- **Job:** hold a recessed carrying grip in the plastic wall of a mobile robot, from inside.
- **Datum:** the wall's outer face, at the grip's centre; depths run inwards.
- **Wall:** 3 mm thick, with a window of 122.4 x 31.4 mm.
- **Grip:** its cup is 122 x 31 mm and 29 mm deep. Two 11 mm bosses at 48 mm either side of the centre end at 34 mm depth, with M4 threaded inserts. Its rim rests on the wall's outside.
- **Load:** a 420 N lift tilts the cup and tries to draw it out with up to 300 N, shared by both ends.
- **Surroundings:** dry, inside the body.
- **Quantity:** 200 a year.

The cup has to be pulled inwards against the wall, and the wall beyond the window's ends gives a footing. A U-shaped bracket can do this in one piece: its base lies on the two bosses and its legs stand on the wall's inner face.

From base to foot the legs measure 31.5 mm, 0.5 mm more than the 34 - 3 mm between bosses and wall. Legs of just 31 mm would only touch and not pull: the screws would have no gap to close, and a leg or a wall a few tenths under size would leave the grip loose. The screws are tightened until the base meets the bosses, which bends it with about 130 N at each end, less than the lift does. The model shows the clamp free, before they are tightened.

It is laser-cut from 3 mm 5052 and bent twice, which needs no tool of its own. The legs' inner faces are 125 mm apart, 1.5 mm clear of the cup at each end, and their feet land 1.3 mm outside the window.

The base spans 16 mm from screw to leg. With 150 N at each end, the 22 mm wide strip, less its 4.5 mm hole, sees 150 x 16 / 26 mm³ = 92 MPa. The sheet yields at about 190.

The model, in build123d:

```python
"""Grip clamp. The origin is the brief's datum; z points out of the wall, so depths are negative."""

import math
from functools import cache
from build123d import *

CLEAR = {2.5: 2.9, 3: 3.4, 4: 4.5, 5: 5.5, 6: 6.6, 8: 8.4}  # clearance holes
WALL = 3
GRIP_MOUTH = (116, 25)
GRIP_DEPTH = 26
GRIP_CUP = tuple(size + 2 * WALL for size in GRIP_MOUTH)
GRIP_BACK, GRIP_SCREWS, GRIP_CLAMP = GRIP_DEPTH + WALL + 5, [(-48, 0), (48, 0)], (3, 22)
DOWN = (Align.CENTER, Align.CENTER, Align.MAX)


def facing_up(points, z):
    return [Pos(x, y, z) for x, y in points]


def drilled(places, d, depth):
    with Locations(*places):
        Cylinder(d / 2, depth, align=DOWN, mode=Mode.SUBTRACT)


def folded(plane, points, t, r, half_length):
    """Bent sheet: points run along the middle of its thickness, r is the inside radius."""
    with BuildSketch(plane) as sketch:
        with BuildLine():
            FilletPolyline(*points, radius=r + t / 2)
            offset(amount=t / 2, side=Side.BOTH, kind=Kind.INTERSECTION)
        make_face()
        for end, inner in ((points[0], points[1]), (points[-1], points[-2])):  # square ends
            way = Vector(*end) - Vector(*inner)
            with Locations(Location(end, math.degrees(math.atan2(way.Y, way.X)))):
                Rectangle(t, 2 * t, align=(Align.MIN, Align.CENTER), mode=Mode.SUBTRACT)
    extrude(sketch.sketch, amount=half_length, both=True)


CLAMP_HALF = GRIP_CUP[0] / 2 + 1.5 + GRIP_CLAMP[0]
CLAMP_BACK = GRIP_BACK + 0.5  # drawn free: the screws close this gap to the bosses, and so pull the cup in


@cache
def make_grip_clamp():
    """Screwed on the grip's back, it stands on the wall's inner face.."""
    t, width = GRIP_CLAMP
    with BuildPart() as clamp:
        x, z = CLAMP_HALF - t / 2, -CLAMP_BACK - t / 2
        folded(Plane.XZ, [(-x, -WALL), (-x, z), (x, z), (x, -WALL)], t, t, width / 2)
        drilled(facing_up(GRIP_SCREWS, -CLAMP_BACK), CLEAR[4], t)
    return clamp.part


result = make_grip_clamp()
```
